Design the cover of a small actuator's gear case. It also hangs the whole actuator from its upper pin. Datum: the screw's axis, on the cover's sealing face; y runs toward the motor.

- The gear plate below is 32 mm wide, from y = -26, and ends in an 18.5 mm radius round the motor at y = 43.8. It has M3 threads at (±11, -15.5) and (±10.5, 52.5).
- Gears: 23.3 mm across at y = 0 and 15.4, 19.7 at 30.8, 8.4 at 43.8, up to 17.4 mm high.
- Two fixed 3 mm gear pins, at y = 15.4 and 30.8, stand 20.6 mm high and need holding at the top.
- The upper pin, 6 mm, lies along y, 33.6 mm up, in a fork with 22.5 mm between its bushes.

Thrust is 380 N, both ways, on the screw's axis. Grease must stay in. 1,200 a year.

The cover carries the full thrust, so I mill it from 6061-T6 in one piece with its lug. A casting die would be hard to pay back at 1,200 a year.

The outline follows the plate. The gear room is a single slot, 26 mm wide and 17.6 mm deep, with round ends that an end mill leaves anyway. It clears the largest gear by 1.3 mm and leaves 3 mm side walls to seal on. The roof is 5 mm thick, enough for 3.1 mm seats, 3.5 mm deep, for the gear pins, which are then held at both ends.

The lug stands on the screw's axis, so thrust passes straight through. It is 16 x 22 mm, and its eye is reamed in a jig. The eye's pressure is 380 / (6 x 22) = 3 N/mm².

When the actuator pulls, the two screws near the lug take most: 147 N each, or 29 N/mm² in an M3. Their heads are sunk 4.5 mm.

CAD program (FreeCAD, mm):

```python
"""Gear cover."""

import math

import FreeCAD as App
import Part
from FreeCAD import Vector

M3_CLEAR = 3.4
PIN_D = 6
TOP_PIN_Z = 252
EAR_R = 8
ROD_D = 22
TUBE_NEAR = -26
TUBE_R = 4
TUBE_TOP = 206
PLATE_T = 12
PLATE_W = 32
PLATE_R = 18.5
PLATE_TOP = TUBE_TOP + PLATE_T
GASKET_T, GASKET_SQUEEZE, COVER_H, ROOM_H, ROOM_R, ROOM_END = 0.5, 0.1, 22.6, 17.6, 13, 37
COVER_Z = PLATE_TOP + GASKET_T - GASKET_SQUEEZE
LUG = (16, ROD_D, 3)
COVER_SCREWS, COVER_SINK, SINK_D = [(s * x, y) for x, y in ((11, -15.5), (10.5, 52.5)) for s in (-1, 1)], 4.5, 6
LEAD_IN = 0.4
MOTOR_PINION, FIRST_WHEEL = (0.5, 14, 0.35), (0.5, 38, -0.35)
PINION, WHEEL = (0.7, 12, 0.35), (0.7, 32, -0.35)
GEAR_PIN_L = 28
GEAR_PIN_Z = 211
PIN_SEAT, PIN_SEAT_H, LUG_TOP = 3.1, GEAR_PIN_Z + GEAR_PIN_L + 0.5 - COVER_Z, TOP_PIN_Z + EAR_R - COVER_Z
SECOND_Y = WHEEL[0] * (WHEEL[1] + PINION[1]) / 2
FIRST_Y = 2 * SECOND_Y
MOTOR_Y = FIRST_Y + FIRST_WHEEL[0] * (FIRST_WHEEL[1] + MOTOR_PINION[1]) / 2


def face(curves):
    return Part.Face(Part.Wire([c.toShape() for c in curves]))


def case_outline():
    w = PLATE_W / 2
    blend_r = 12
    # The blend touches the straight side and the round end from outside.
    blend_x = w + blend_r
    angle = math.acos(blend_x / (PLATE_R + blend_r))
    blend_y = MOTOR_Y - (PLATE_R + blend_r) * math.sin(angle)

    def on_blend(a):
        return Vector(blend_x - blend_r * math.cos(a), blend_y + blend_r * math.sin(a), 0)

    corner = TUBE_R * math.sqrt(0.5)
    right = [
        Vector(w - TUBE_R, TUBE_NEAR, 0),
        Vector(w - TUBE_R + corner, TUBE_NEAR + TUBE_R - corner, 0),
        Vector(w, TUBE_NEAR + TUBE_R, 0),
        on_blend(0),
        on_blend(angle / 2),
        on_blend(angle),
    ]
    left = [Vector(-p.x, p.y, 0) for p in right]
    return face([
        Part.LineSegment(left[0], right[0]),
        Part.Arc(right[0], right[1], right[2]),
        Part.LineSegment(right[2], right[3]),
        Part.Arc(right[3], right[4], right[5]),
        Part.Arc(right[5], Vector(0, MOTOR_Y + PLATE_R, 0), left[5]),
        Part.Arc(left[5], left[4], left[3]),
        Part.LineSegment(left[3], left[2]),
        Part.Arc(left[2], left[1], left[0]),
    ])


def gear_room():
    a, b = Vector(-ROOM_R, 0, 0), Vector(ROOM_R, 0, 0)
    c, d = Vector(ROOM_R, ROOM_END, 0), Vector(-ROOM_R, ROOM_END, 0)
    return face([
        Part.Arc(a, Vector(0, -ROOM_R, 0), b),
        Part.LineSegment(b, c),
        Part.Arc(c, Vector(0, ROOM_END + ROOM_R, 0), d),
        Part.LineSegment(d, a),
    ])


lug_x, lug_y, lug_r = LUG
lug = Part.makeBox(lug_x, lug_y, LUG_TOP - COVER_H, Vector(-lug_x / 2, -lug_y / 2, COVER_H))
lug = lug.makeFillet(lug_r, [e for e in lug.Edges if abs(e.Vertexes[0].Z - e.Vertexes[-1].Z) > 1])
lug = lug.makeChamfer(LEAD_IN, [e for e in lug.Edges if e.CenterOfMass.z > LUG_TOP - 0.01])

cover = case_outline().extrude(Vector(0, 0, COVER_H)).fuse(lug).removeSplitter()

cuts = [gear_room().extrude(Vector(0, 0, ROOM_H))]
for y in (SECOND_Y, FIRST_Y):
    cuts.append(Part.makeCylinder(PIN_SEAT / 2, PIN_SEAT_H, Vector(0, y, 0)))
for x, y in COVER_SCREWS:
    cuts.append(Part.makeCylinder(M3_CLEAR / 2, COVER_H + 2, Vector(x, y, -1)))
    cuts.append(Part.makeCylinder(SINK_D / 2, COVER_SINK + 1, Vector(x, y, COVER_H - COVER_SINK)))
cuts.append(Part.makeCylinder(PIN_D / 2, ROD_D + 2, Vector(0, -ROD_D / 2 - 1, TOP_PIN_Z - COVER_Z), Vector(0, 1, 0)))
for tool in cuts:
    cover = cover.cut(tool)

result = cover.removeSplitter()
Part.show(result)
```
